Two of these make the flanks of a grapple tine's hollow arm, 110 mm wide outside, in abrasive scrap. From the pivot's centre, x outward and y up, in mm, it holds a 90 tube at the pivot and a 64 collar at (156, 117), where a cylinder puts 45 kN on each flank. The back strip's inner face runs at radius 345 about (325, -115), from 102 to 0 degrees, 15 straight down, then at radius 1,240 about (-570, -130). The load strip's rear face comes 195 straight from the pivot's side, turns at radius 217 about (348, -180), from 110 to 0 degrees, and drops to y = -385, where a tip's tang, 77 x 92, enters. The cylinder's 108 guard begins 77 from the collar's centre and swings between 113 and 170 degrees from x; 1,500 flanks are needed a year.

Scrap rubs along the flanks, so I choose 450 HB wear plate, laser cut and left flat. At 8 mm thick it leaves 94 mm inside for the 92 mm tang. The cylinder's 45 kN on 64 x 8 mm of collar seat is 88 MPa.

Two edges simply follow the strips, which close the box. The free edges are mine. A 58 mm radius round the pivot leaves about 13 mm of plate outside the tube's hole, and the shoulder leaves at least 14 mm round the collar's. Both holes are cut 0.3 mm large, so that tube and collar slip in for welding.

Between pivot and shoulder the edge dips into a throat with a 25 mm radius. A straight edge there would run into the cylinder's guard when the tine is closed. The lower end is cut straight across at the tip.

The part in CadQuery (millimetres):

```python
"""Tine side."""

from math import asin, cos, degrees, radians, sin
import cadquery as cq

ROD_PIN = (156, 117)  # from the pivot, as are all places on a tine
SIDE_T = 8
HEEL_R = 58
BACK_CENTRE = (325, -115)
BACK_R = 355
BACK_LOW_R = 1250
BACK_START = 102
BACK_FLAT = 15
BACK_T = 10
INNER_CENTRE = (348, -180)
INNER_R = 202
INNER_START = 110
INNER_LEG = 195
INNER_T = 15
TUBE_D = 90
COLLAR_D = 64
TIP_Y = -385
SLIP = 0.3  # play of pieces that are set into cut holes for welding


def on_circle(centre, radius, angle):
    a = radians(angle)
    return (centre[0] + radius * cos(a), centre[1] + radius * sin(a))


def round_corners(body, radii):
    for place, radius in radii.items():
        corner = cq.selectors.NearestToPointSelector((*place, SIDE_T / 2))
        body = body.edges("|Z").edges(corner).fillet(radius)
    return body


BACK_LOW_CENTRE = (BACK_CENTRE[0] + BACK_R - BACK_LOW_R, BACK_CENTRE[1] - BACK_FLAT)
BACK_END = degrees(asin((BACK_LOW_CENTRE[1] - TIP_Y) / BACK_LOW_R))


def back_line(inset):
    """The back of the tine, or a line that far inside it."""
    high = [on_circle(BACK_CENTRE, BACK_R - inset, a) for a in (BACK_START, BACK_START / 2, 0)]
    low = [on_circle(BACK_LOW_CENTRE, BACK_LOW_R - inset, a) for a in (0, -BACK_END / 2, -BACK_END)]
    return high, low


def inner_line(inset):
    """The face that bears on the load, or a line that far behind it."""
    arc = [on_circle(INNER_CENTRE, INNER_R + inset, a) for a in (INNER_START, INNER_START / 2, 0)]
    leg_end = on_circle(arc[0], INNER_LEG, INNER_START + 90)
    return leg_end, arc, (arc[2][0], TIP_Y)


throat, shoulder = (95, 92), (124, 160)
high, low = back_line(BACK_T)
leg_end, inner, inner_tip = inner_line(INNER_T)
heel = [on_circle((0, 0), HEEL_R, a) for a in (110, 195, 280)]

side = (
    cq.Workplane("XY")
    .moveTo(*heel[0])
    .lineTo(*throat)
    .lineTo(*shoulder)
    .lineTo(*high[0])
    .threePointArc(high[1], high[2])
    .lineTo(*low[0])
    .threePointArc(low[1], low[2])
    .lineTo(low[2][0], TIP_Y)
    .lineTo(*inner_tip)
    .lineTo(*inner[2])
    .threePointArc(inner[1], inner[0])
    .lineTo(*leg_end)
    .lineTo(*heel[2])
    .threePointArc(heel[1], heel[0])
    .close()
    .extrude(SIDE_T)
)
side = round_corners(side, {throat: 25, shoulder: 45})
side = (
    side.faces(">Z")
    .workplane(origin=(0, 0, 0))
    .hole(TUBE_D + SLIP)
    .pushPoints([ROD_PIN])
    .hole(COLLAR_D + SLIP)
)

result = side
```
